A disc on the rear end of a swivel drive's shaft has to carry two adjustable stops and pass their blows into the shaft.

The shaft ends in a square, 13 mm across at the inner end, each flat leaning in by 10 degrees. Its corners are turned to a cone, 16 mm across at the inner end and leaning in by 12 degrees. The corner 45 degrees anticlockwise from the key, seen from above, is milled off 5.7 mm from the axis to fix the angle. A screw and washer draw the disc on. There is 9 mm of length for it; the shaft ends 1 mm short of the disc's lower face, so that the washer presses on the disc alone, and the flats bear over 8 mm.

Each stop is a dog above and a cam below, clamped through the disc by an M6 screw at a radius of 27 mm. It must be movable from 42 to 134 degrees either side of the shaft's key, and hold at every 2 degrees. The dogs cover radii from 19.4 to 36.5 mm and are 38 degrees long. A drum fixes to the disc with three M3 screws at a radius of 15.8 mm, every 120 degrees from the key, and a cap with two at 14.6 mm, square to the key. Stay within a radius of 41 mm.

Torque: 13 N m steady, about 39 in a blow. 10,000 a year.

Holding at every 2 degrees by friction would depend on oil and on the fitter, so the top face gets a serration: pointed 90 degree teeth, one every 2 degrees, along both sides of each slot. Cutting these and a tapered square would be dear. Pressing and sintering forms both at once, and the steel is then hardened to 33 HRC for the blows.

The disc is 4 mm thick with a radius of 39. Two curved slots, 9.2 mm wide, let the clamp screws travel their 92 degrees. They run 18.5 degrees beyond each end, to leave room for guides beside the screw.

A hub of 25 mm diameter lengthens the square hole to the full 9 mm, of which the shaft fills 8, and centres the drum as well. The hole bears on the four flats only; its corners stand 0.15 mm clear, so the taper closes without play. One filled corner matches the shaft's. Five M3 threads take drum and cap.

CAD program (CadQuery, mm):

```python
"""Cam disc. Carries the dogs' blows into the square of the shaft."""

import math
import cadquery as cq

SWING = 184
LEAD_IN = 0.4
M3 = 3
SQUARE_AF = 13
SQUARE_TAPER = 10
SQUARE_TOP = 22
SQUARE_D = 16
CORNER_TAPER = 12
CORNER_PLAY = 0.15
MASTER_FLAT, MASTER_ANGLE = 5.7, 45  # one corner is milled off, so that the disc seats one way only
CAP_SCREW_R = 14.6
CAM_SET, CAM_TRAVEL = 42, SWING / 2  # each cam's angle from the key at full swing, and how far it can be moved
CAM_Z = 9
CAM_PLATE_T = 4
DISC_R, DISC_T, DISC_HUB_D = 39, 4, 25
SLOT_R, SLOT_W, SLOT_PLAY, SLOT_OVERRUN = 27, 9.2, 0.2, 18.5  # cam and dog are clamped to the disc through these
LUG_DRAFT = 6
DOG_R0 = 19.4
DOG_R1 = 36.5
DOG_GAP = 0.1
TOOTH_STEP, TOOTH_H, DOG_TEETH = 2, 0.7, 17  # pointed 90 degree face serration on both sides of the slot, one tooth every 2 degrees
DRUM_SCREW_R = 15.8
DISC_Z = CAM_Z + CAM_PLATE_T


def tan(degrees):
    return math.tan(math.radians(degrees))


def polar(r, degrees):
    return r * math.cos(math.radians(degrees)), r * math.sin(math.radians(degrees))


def sector(r0, r1, start, end):
    middle = (start + end) / 2
    return (
        cq.Workplane("XY")
        .moveTo(*polar(r0, start))
        .lineTo(*polar(r1, start))
        .threePointArc(polar(r1, middle), polar(r1, end))
        .lineTo(*polar(r0, end))
        .threePointArc(polar(r0, middle), polar(r0, start))
        .close()
        .val()
    )


def master_corner(play, height):
    return (
        cq.Workplane("XY")
        .box(SQUARE_D, SQUARE_D, height, centered=(False, True, False))
        .translate((MASTER_FLAT + play, 0, 0))
        .rotate((0, 0, 0), (0, 0, 1), MASTER_ANGLE)
    )


def flat_face(points):
    return cq.Face.makeFromWires(cq.Wire.makePolygon(points, close=True))


def tooth(r0, r1, top):
    """The faces of one tooth of the face serration: a V that hangs under z = 0, as wide as its share of the circle.

    The two sides, where the next teeth join on, come apart from the rest.
    """
    inner, outer = [], []
    for r, section in ((r0, inner), (r1, outer)):
        half = r * tan(TOOTH_STEP / 2)
        points = [(0, -TOOTH_H), (half, half - TOOTH_H), (half, top), (-half, top), (-half, half - TOOTH_H)]
        section.extend(cq.Vector(r, y, DISC_T + z) for y, z in points)
    right, left_side, roof, right_side, left = [
        flat_face([inner[i], outer[i], outer[(i + 1) % 5], inner[(i + 1) % 5]]) for i in range(5)
    ]
    return [flat_face(inner), flat_face(outer), right, roof, left], right_side, left_side


def serration():
    """All the teeth along both slots, each row as one solid."""
    spare = TOOTH_STEP * (DOG_TEETH // 2 + 1)
    angles = range(CAM_SET - spare, int(CAM_SET + CAM_TRAVEL) + spare + 1, TOOTH_STEP)
    skin, first_side, last_side = tooth(DOG_R0 - SLOT_PLAY, DOG_R1 + SLOT_PLAY, 1)

    def turn(face, angle):
        return face.rotate(cq.Vector(0, 0, 0), cq.Vector(0, 0, 1), angle)

    faces = [turn(face, angle) for angle in angles for face in skin]
    faces += [turn(first_side, angles[0]), turn(last_side, angles[-1])]
    row = cq.Solid.makeSolid(cq.Shell.makeShell(faces))
    return row, row.mirror("XZ")


def tracks(r0, r1, overrun, corner_r, depth, taper=0):
    """Two arcs, one along the travel of each cam, sunk from the top of the disc."""
    outline = sector(r0, r1, CAM_SET - overrun, CAM_SET + CAM_TRAVEL + overrun)
    arc = cq.Sketch().face(outline).vertices().fillet(corner_r).reset()
    return (
        cq.Workplane("XY", origin=(0, 0, DISC_T))
        .placeSketch(arc)
        .extrude(-depth, taper=taper)
        .mirror("XZ", union=True)
    )


def disc_slots():
    return tracks(SLOT_R - SLOT_W / 2, SLOT_R + SLOT_W / 2, SLOT_OVERRUN, 1, DISC_T)


def disc_seat():
    """The tapered square hole, which bears on the shaft's four flats only."""
    high = SQUARE_TOP - DISC_Z
    corner_r = SQUARE_D / 2 + CORNER_PLAY
    corners = (
        cq.Workplane("XZ")
        .polyline([(0, high), (corner_r, high), (corner_r - high * tan(CORNER_TAPER), 0), (0, 0)])
        .close()
        .revolve(360, (0, 0, 0), (0, 1, 0))
    )
    return (
        cq.Workplane("XY", origin=(0, 0, high))
        .rect(SQUARE_AF, SQUARE_AF)
        .extrude(-high, taper=SQUARE_TAPER)
        .intersect(corners)
        .cut(master_corner(CORNER_PLAY, high))
    )


def drum_screw_places():
    return [polar(DRUM_SCREW_R, 120 * k) for k in range(3)]


def cap_screw_places():
    return [(0, CAP_SCREW_R), (0, -CAP_SCREW_R)]


def cam_disc(hole_d):
    high = SQUARE_TOP - DISC_Z
    disc = (
        cq.Workplane("XY")
        .circle(DISC_R)
        .extrude(DISC_T)
        .union(cq.Workplane("XY").circle(DISC_HUB_D / 2).extrude(high))
    )
    disc = disc.edges(cq.selectors.RadiusNthSelector(0)).edges("<Z").fillet(0.3)
    disc = disc.faces(">Z").edges().chamfer(LEAD_IN)
    screw_holes = (
        cq.Workplane("XY")
        .pushPoints(drum_screw_places() + cap_screw_places())
        .circle(hole_d / 2)
        .extrude(high)
    )
    disc = disc.cut(disc_seat()).cut(disc_slots()).cut(screw_holes)
    for row in serration():
        disc = disc.cut(cq.Workplane(obj=row))
    # the teeth end at a flat rim round each slot
    rims = tracks(
        SLOT_R - SLOT_W / 2 - LEAD_IN,
        SLOT_R + SLOT_W / 2 + LEAD_IN,
        SLOT_OVERRUN + TOOTH_STEP,
        1,
        TOOTH_H + DOG_GAP / 2,
        taper=2 * LUG_DRAFT,
    )
    return disc.cut(rims)


result = cam_disc(M3)
```
